A floor scrubber's drain valve sits outside its right wheel, and the nearest steel is inside it. Bridge the two. One per robot, 3,000 a year.

In mm, x is outward from the middle plane, y rearward from the body's centre, z up from the floor.
- The steel leg's outer face is at x 174, from y 196 to 266, up to z 178.
- The valve's back lies on the plane y 208. It has two M5 threads, one above the other, at x 289, z 158 and 174. Its back is 28 high and 12 wide.
- The tyre has a radius of 100 about y 120, z 100, and fills x 207 to 263. Don't touch it.

A hand on the valve may push with 100 N in any direction. Water and grit come off the tyre all day.

The straight way from leg to valve passes just behind the tyre, so a flat bar will do: 126 mm long, 28 high, 8 thick. Its front face lies on the valve's plane. Left whole, its lower front edge would be 102 mm from the wheel's centre, about 2 mm from the tyre. A bent arm would gain room but cost a bend and stiffness.

A gap of 2 mm is too small: if the weld pulls the arm 1.7° forward, a whole edge rubs on the tyre. So the lower edge has a notch 8 mm deep, from x 200 to 270, with its inner corners rounded to 3 mm. That leaves over 6 mm to the tyre. With 100 N at the valve, the notch's inner end carries 100 × 89 = 8.9 N·m on at least 20 × 8 mm, or 42 MPa at most, and the laser cuts it in the same pass.

With 100 N rearward at the valve, the root carries 100 × 115 = 11.5 N·m. On 28 × 8 mm that is 38 MPa, small for S235. The bar's top stands 2 mm above the leg's, so only 26 mm of its end meets the leg, and the weld runs down both faces and along the bottom: 41 MPa there, still small. The height matches the valve's back, so the valve can't rock.

It is laser cut from 8 mm S235, welded to the leg by its end, and powder coated with the chassis against the spray. Two 5.5 mm holes take the valve's screws. The two outer corners are rounded to 6 mm, since hands come close to them.

The part in FreeCAD (millimetres):

```python
"""Valve bracket. An arm behind the tyre, which carries the drain valve.

The origin is the valve's place, VALVE_AT: x 289, y 194, z 166 in the brief. The axes run the same way.
"""

import FreeCAD as App
import Part
from FreeCAD import Vector

Y = Vector(0, 1, 0)
CLEARANCE = {3: 3.4, 4: 4.5, 5: 5.5, 6: 6.6, 8: 9, 10: 11}  # ISO 273 medium
BASE_T = 8
CHEEK_X = 166
LEG_X = CHEEK_X + BASE_T
VALVE_AT = (289, 194, 166)
VALVE_D = 22
VALVE_ENDS = (-52, 14)
VALVE_BACK = 14
TYRE_NOTCH = (200, 270, 8)  # x from and to, and depth: room for the tyre under the arm

VALVE_HOLES = [Vector(0, VALVE_BACK + BASE_T, z) for z in (-8, 8)]


def block(x0, x1, y0, y1, z0, z1):
    return Part.makeBox(x1 - x0, y1 - y0, z1 - z0, Vector(x0, y0, z0))


def edges_through(shape):
    """The edges that run through the arm's thickness, along y."""
    middle = VALVE_BACK + BASE_T / 2
    return [e for e in shape.Edges if abs(e.CenterOfMass.y - middle) < 0.001]


bracket = block(LEG_X - VALVE_AT[0], VALVE_D / 2, VALVE_BACK, VALVE_BACK + BASE_T, -VALVE_ENDS[1], VALVE_ENDS[1])
start, end, deep = TYRE_NOTCH
bracket = bracket.cut(block(start - VALVE_AT[0], end - VALVE_AT[0], VALVE_BACK - 1, VALVE_BACK + BASE_T + 1, -VALVE_ENDS[1] - 1, deep - VALVE_ENDS[1]))
notch_top = deep - VALVE_ENDS[1]
bracket = bracket.makeFillet(3, [e for e in edges_through(bracket) if abs(e.CenterOfMass.z - notch_top) < 0.001])  # the notch's inner corners
bracket = bracket.makeFillet(6, [e for e in edges_through(bracket) if abs(e.CenterOfMass.x - VALVE_D / 2) < 0.001])
bracket = bracket.cut([Part.makeCylinder(CLEARANCE[5] / 2, BASE_T, p, -Y) for p in VALVE_HOLES])

result = bracket
Part.show(result)
```
